I need the output piece of a robot's biggest joint, linking the reducer to the next link. 600 a year. Datum: joint axis, z toward the motor.

The link's socket is 131 in bore and 13 deep, with its mouth at z = -1. Ten M5 screws and four 6 mm dowels come in radially at z = -7.5; the screws are evenly spaced from 18 degrees, and the dowels are at 36, 144, 216 and 324 degrees. The reducer's output face is at z = 8, with a 62 mm pilot bore and twelve M5 threads on an 80 circle. A lip seal with a 126 bore runs on the hub between z = 1 and 8.

It also carries the motor shaft's front bearing, 52 outside and 7 wide, from z = 10, and a bonded 12 mm cable tube starting at z = 1, with leads passing through.

Torque peaks at 330 N m from the motor, and at 409 N m when the joint's brake slips, at up to 20 rpm.

Every diameter here shares one axis, so the hub is turned from both ends in 6061-T6, with the cross holes drilled in a jig and those for the dowels reamed together with the link's.

An 8 mm plate bolts to the reducer. At 409 N m each of the twelve M5 screws must transmit 409 / 0.04 / 12 = 850 N, which their clamping carries by friction: 7000 x 0.15 = 1050 N each, with class 8.8 screws and clean, dry faces. The rim of that plate is the 126 mm seal land. It moves at only 0.13 m/s, so bare turned aluminium should do, though its wear needs testing.

In front, a spigot of 130.95 mm enters the socket with 0.05 mm play. Its wall is 12 mm thick, enough for the M5 threads and for the dowels. Those take the 409 N m at 1560 N each, or 55 MPa.

Behind, a boss centres in the reducer's pilot and holds the bearing in its 5 mm wall. The central bore stops the cable tube on a 1 mm lip, whose 10.5 mm mouth is chamfered to spare the leads.

The model, in CadQuery:

```python
"""Large hub."""

from math import hypot
import cadquery as cq

CLEAR = {3: 3.4, 4: 4.5, 5: 5.5, 6: 6.6, 8: 9, 10: 11}
PLAY = 0.04  # of a turned pilot in its bore
SOCKET_PLAY = 0.05  # of a spigot in its bored socket
RING_FIT = 0.01  # of a bearing ring: k5 on the shaft, M7 in the bore
BOND = 0.06  # of a bonded seat
SEAM = 1  # between a housing and the link that its output carries

band, socket, recess = 13, 131, 107
radial_count, radial_d = 10, 5
key_d, key_angles = 6, (36, 144, 216, 324)
seal, face, boss_d = 126, 8, 62
hub_screws, hub_pcd = (12, 5), 80
front_d = 52
CABLE_TUBE = (12, 1)
TUBE_STOP = (10.5, 1)
TUBE_MOUTH = 0.8


def broken(points):
    """An outline whose corners (a, b, size) are chamfered."""
    out = []
    for k, p in enumerate(points):
        if len(p) == 2:
            out.append(p)
            continue
        for q in (points[k - 1], points[(k + 1) % len(points)]):
            f = p[2] / hypot(q[0] - p[0], q[1] - p[1])
            out.append((p[0] + (q[0] - p[0]) * f, p[1] + (q[1] - p[1]) * f))
    return out


def hub_profile():
    end, spigot, boss = -SEAM - band, (socket - SOCKET_PLAY) / 2, (boss_d - PLAY) / 2
    seat, bore = (front_d - RING_FIT) / 2, (CABLE_TUBE[0] + BOND) / 2
    return [
        (recess / 2, end, 0.5), (spigot, end, 0.8), (spigot, 0), (seal / 2, 0),
        (seal / 2, face, 0.8), (boss, face), (boss, face + 9, 0.5),
        (seat, face + 9, 0.3), (seat, face + 2), (seat - 1.5, face + 2),
        (seat - 1.5, face + 1), (bore, face + 1, 0.5),
        (bore, TUBE_STOP[1]), (TUBE_STOP[0] / 2, TUBE_STOP[1]),
        (TUBE_STOP[0] / 2, 0, TUBE_MOUTH), (recess / 2, 0),
    ]


def spigot_hole(d, angle):
    wall = (socket - recess) / 2 + 1
    return (
        cq.Workplane("YZ", origin=(socket / 2 - wall, 0, -SEAM - band / 2))
        .circle(d / 2)
        .extrude(wall)
        .rotate((0, 0, 0), (0, 0, 1), angle)
    )


hub = (
    cq.Workplane("XZ")
    .polyline(broken(hub_profile()))
    .close()
    .revolve(360, (0, 0, 0), (0, 1, 0))
)

hub_bolts = (
    cq.Workplane("XY")
    .polarArray(hub_pcd / 2, 0, 360, hub_screws[0])
    .circle(CLEAR[hub_screws[1]] / 2)
    .extrude(face)
)
hub = hub.cut(hub_bolts)

for k in range(radial_count):
    hub = hub.cut(spigot_hole(radial_d, (k + 0.5) * 360 / radial_count))
for angle in key_angles:
    hub = hub.cut(spigot_hole(key_d, angle))

result = hub
```
